Behind a gantry's beam, an energy chain 48 mm wide rolls out and back, and this tray has to carry its lower run and the four 6 mm cables that return beside it. Taking the beam's middle plane, underside and mid-length as datum, the chain's centre line lies 102 mm to the rear and its run rests 24 mm below the underside; its fixed end bracket starts at -30 mm, reaches back to -56 mm and takes two M3 studs 48 mm apart at -51 mm, and the run rests as far as +218 mm, where it curls up into the rolling bend. The beam has an M3 nut slot in its underside, 18 mm to the rear, and the four cables must turn in toward the beam between about 140 and 220 mm. A sensor splitter, 48 mm long, 14 mm wide and 12 mm high, hangs under the tray's flange; its one M3 screw, 4 mm from the splitter's rear side, goes up through the flange into the same slot, at +75 mm. Chain and cables weigh under 1 kg, and 300 trays are needed a year.

Light load and a long, stepped shape suit folded sheet: 5052 aluminium, 1.52 mm thick, laser-cut with three bends.

A narrow flange screws to the beam's slot at three places, and a fourth hole lets the splitter's screw through. From there the sheet drops 24 mm to the level of the chain's run, goes 108 mm to the rear as a floor, and ends in a 10 mm lip that keeps the chain on and stiffens the edge.

The tray runs from -61 to +222 mm, so the end bracket and the whole resting run stay on it. Beyond 140 mm, flange and riser are cut away, and the floor's edge runs to the rear on a slant. That opens the way for the cables to turn in toward the beam, and still leaves 60 mm of floor for the 48 mm chain at the far end.

The studs press into 3 mm holes. The cut edges are broken by 0.3 mm so that they don't chafe the cables. At 283 mm long the sheet is too limp to tumble, so I have this brushed on.

The model, in CadQuery:

```python
"""Cable tray. Carries the Y chain over its whole stroke, and beside it the cables on their way back to the beam."""

import cadquery as cq

SLIDE_X = 242  # middle of the beam's carriage
CLEAR = {3: 3.4, 4: 4.5, 5: 5.5, 6: 6.6}


def grid(xs, ys):
    return [(x, y) for x in xs for y in ys]


def both(v):
    return (-v, v)


UNDER_SLOT_Y = 18
FOOT_T = 12
SHEET = 1.52
BEND_R = 1.52
SETBACK = SHEET + BEND_R
CARRIAGE_T = 20
CARRIAGE_Z = 50
ADAPTER_T = 16
RAIL_Z = FOOT_T
BEAM_Z = RAIL_Z + CARRIAGE_Z + CARRIAGE_T + ADAPTER_T
DECK_Z = BEAM_Z + CARRIAGE_Z + CARRIAGE_T
CABLE_PITCH = 6.5
Y_LANES = 6
CHAIN_R = 48
CHAIN_SIDE = 4
Y_CHAIN_Y, Y_CHAIN_ENDS = 102, (-30, SLIDE_X - 29)
CHAIN_END_L = 26
BAR_W = 10
BAR_Y = BAR_W / 2 - CHAIN_END_L
Y_SHELF_Z = DECK_Z + 2
TRAY_LIP, TRAY_MARGIN, TRAY_EDGE_BREAK = 10, 5, 0.3
TRAY_DROP = BEAM_Z - Y_SHELF_Z + 2 * CHAIN_R  # Y tray: x to the rear, y along the beam, z down from its underside
TRAY_FOOT_X, TRAY_WALL_X, TRAY_LIP_X = 8, 26, 134
TRAY_START, TRAY_WALL_END, TRAY_END = Y_CHAIN_ENDS[0] - CHAIN_END_L - TRAY_MARGIN, 140, 222
TRAY_TAIL = [(32, TRAY_WALL_END), (74, TRAY_END)]  # where the cables turn in toward the beam
TRAY_SCREWS, Y_SPLITTER_X = grid([UNDER_SLOT_Y], (-50, 20, 130)), 75


def bar_gap(lanes):
    return lanes * CABLE_PITCH + 1


def bar_screws(lanes):
    return both(bar_gap(lanes) / 2 + CHAIN_SIDE)


Y_TRAY_STUDS = [(Y_CHAIN_Y + s, Y_CHAIN_ENDS[0] + BAR_Y) for s in bar_screws(Y_LANES)]

# folded sheet: underside from foot to lip, then back along the upper side
tray = (
    cq.Workplane("XZ", origin=(0, TRAY_END, 0))
    .moveTo(TRAY_FOOT_X, 0)
    .lineTo(TRAY_WALL_X - SETBACK, 0)
    .tangentArcPoint((SETBACK, SETBACK))
    .lineTo(TRAY_WALL_X, TRAY_DROP - BEND_R)
    .tangentArcPoint((BEND_R, BEND_R))
    .lineTo(TRAY_LIP_X - BEND_R, TRAY_DROP)
    .tangentArcPoint((BEND_R, -BEND_R))
    .lineTo(TRAY_LIP_X, TRAY_DROP - TRAY_LIP)
    .lineTo(TRAY_LIP_X + SHEET, TRAY_DROP - TRAY_LIP)
    .lineTo(TRAY_LIP_X + SHEET, TRAY_DROP - BEND_R)
    .tangentArcPoint((-SETBACK, SETBACK))
    .lineTo(TRAY_WALL_X + BEND_R, TRAY_DROP + SHEET)
    .tangentArcPoint((-SETBACK, -SETBACK))
    .lineTo(TRAY_WALL_X - SHEET, SETBACK)
    .tangentArcPoint((-BEND_R, -BEND_R))
    .lineTo(TRAY_FOOT_X, SHEET)
    .close()
    .extrude(TRAY_END - TRAY_START)
)

tail = (
    cq.Workplane("XY")
    .polyline([(0, TRAY_WALL_END), *TRAY_TAIL, (0, TRAY_END)])
    .close()
    .extrude(TRAY_DROP + SHEET)
)
tray = tray.cut(tail)

tray = (
    tray.faces()
    .filter(lambda f: 2 * f.Area() / f.outerWire().Length() < SHEET)  # the cut faces
    .edges()
    .filter(lambda e: abs(e.Length() - SHEET) > 0.01)
    .chamfer(TRAY_EDGE_BREAK)  # brushed
)

screw_holes = (
    cq.Workplane("XY")
    .pushPoints(TRAY_SCREWS + [(UNDER_SLOT_Y, Y_SPLITTER_X)])
    .circle(CLEAR[3] / 2)
    .extrude(SHEET)
)
stud_holes = (
    cq.Workplane("XY", origin=(0, 0, TRAY_DROP))
    .pushPoints(Y_TRAY_STUDS)
    .circle(3 / 2)
    .extrude(SHEET)
)

result = tray.cut(screw_holes).cut(stud_holes)
```
